- Purpose: the wall between a wearer's heel and the electronics behind it, in a powered overshoe.
- Datum: x = 0 on the heel's vertical axis, forward positive; z = 0 on the footplate.
- Side walls: inner faces at y = ±63, rear ends at x = -26, 117 mm high. The wearer's heel needs the room back to x = -52 in the middle.
- Rear cover: inner radius 80 mm about the axis. Its screws are at (x -78, y 0, z 8) and (-64, ±42, 87).
- Footplate screws come up, and top cap screws come down, at (-51, ±40).
- Two upright boards, front faces at x = -58: 52 x 52 mm centred at z = 47, holes at (±22, +22) and (0, -22); 60 x 40 mm centred at z = 95, holes at (±26, -16) and (±26, +9).
- A tracker lead needs a tie point on either side, near z = 14.
- Loads: boards, leads, a brushing heel and the rear cover. A sizing rope pulls down on the cover's buckle with up to 350 N, 7 mm behind the cover's foot, which stands on the footplate. Sixty a year.

The heel needs a smooth hollow, while the other side needs mounts at many depths. One PA12 powder print gives both without a mould, which 60 a year would not repay.

The wall is half an ellipse, 26 mm deep and 63 mm in half width inside, so it meets the side walls flush. It is 2 mm thick in the middle and at the ends, and 1.8 mm between. That is enough for boards, leads and the cover: the footplate bears the rope's 350 N, and its lever leaves 350 x 7 / 79 = 31 N, as a pull on the two upper cover screws and a push on the lower boss. In the middle its back lies at x = -54, which leaves 26 mm to the cover for the electronics.

Seven 5.5 mm bosses bring the boards' front faces to x = -58, clear of the curved wall. Three 8 mm bosses reach back to the cover's screws. Bosses of 9 mm at top and bottom take the cap's and the footplate's screws. All have pilot holes for thread-forming screws, so no inserts are needed. Every boss is trimmed flush with the hollow, so nothing presses on the heel.

A slotted lug on each side takes the tracker lead's tie, so one cup serves left and right.

The part in CadQuery (millimetres):

```python
"""Heel cup. The footplate lies at z = 85 here, so heights are 85 more than in the brief."""

import cadquery as cq

SIDES = (1, -1)


def both_sides(*points):
    return [(x, side * y) for side in SIDES for x, y in points]


PILOT, SMALL_PILOT = 2.3, 1.75  # for thread-forming screws 2.9 and 2.2
FOOT_Z = 85
HALF, CORNER = 78, 26  # half width over the side walls; how far behind the heel's axis they end
WALL_T = 15
INSIDE = HALF - WALL_T
HEEL_WALL = dict(x=11, length=74, top=202, window=50, window_z=170, screws=31)
CUP_DEPTH = 26
COVER_T = 2
CUP_FEET, CAP_SCREWS = both_sides((-51, 40)), both_sides((-51, 40))
COVER_SCREWS = [(-78, 0, 93), (-64, 42, 172), (-64, -42, 172)]
PANEL_X = -58
POWER_Z = 132
CONTROL_Z = 180
POWER_HOLES, CONTROL_HOLES = [(-22, 22), (22, 22), (0, -22)], [(-26, -16), (26, -16), (-26, 9), (26, 9)]
CUP_TIE = (-42.8, 52, 99)  # lug for the tie of the tracker's lead


def boss(d, start, length):
    return cq.Workplane("YZ", origin=start).circle(d / 2).extrude(length)


def bosses(d, points, z0, z1):
    return cq.Workplane("XY", origin=(0, 0, z0)).pushPoints(points).circle(d / 2).extrude(z1 - z0)


def half_ellipse(depth, half_width, z0, z1):
    return (
        cq.Workplane("XY", origin=(0, 0, z0))
        .moveTo(-CORNER, half_width)
        .ellipseArc(depth, half_width, 90, 270)
        .close()
        .extrude(z1 - z0)
    )


def on_panel(z, holes):
    return [(PANEL_X, -u, z + v) for u, v in holes]


cup = (
    half_ellipse(CUP_DEPTH + COVER_T, INSIDE + COVER_T, FOOT_Z, HEEL_WALL["top"])
    .union(bosses(9, CUP_FEET, FOOT_Z, FOOT_Z + 12))
    .union(bosses(9, CAP_SCREWS, HEEL_WALL["top"] - 13, HEEL_WALL["top"]))
)
for at in on_panel(POWER_Z, POWER_HOLES) + on_panel(CONTROL_Z, CONTROL_HOLES):
    cup = cup.union(boss(5.5, at, 10)).cut(boss(SMALL_PILOT, at, 10))
for at in COVER_SCREWS:
    cup = cup.union(boss(8, at, 26)).cut(boss(PILOT, at, 13))
for side in SIDES:
    lug = (
        cq.Workplane("XY", origin=(CUP_TIE[0], side * CUP_TIE[1], CUP_TIE[2]))
        .transformed(rotate=(0, 0, side * 150))
        .center(1.5, 0)
    )
    cup = cup.union(lug.box(6, 8, 4, combine=False)).cut(lug.box(2, 4, 4, combine=False))

result = (
    cup.cut(half_ellipse(CUP_DEPTH, INSIDE, FOOT_Z, HEEL_WALL["top"]))
    .cut(bosses(PILOT, CUP_FEET, FOOT_Z, FOOT_Z + 9))
    .cut(bosses(PILOT, CAP_SCREWS, HEEL_WALL["top"] - 13, HEEL_WALL["top"]))
)
```
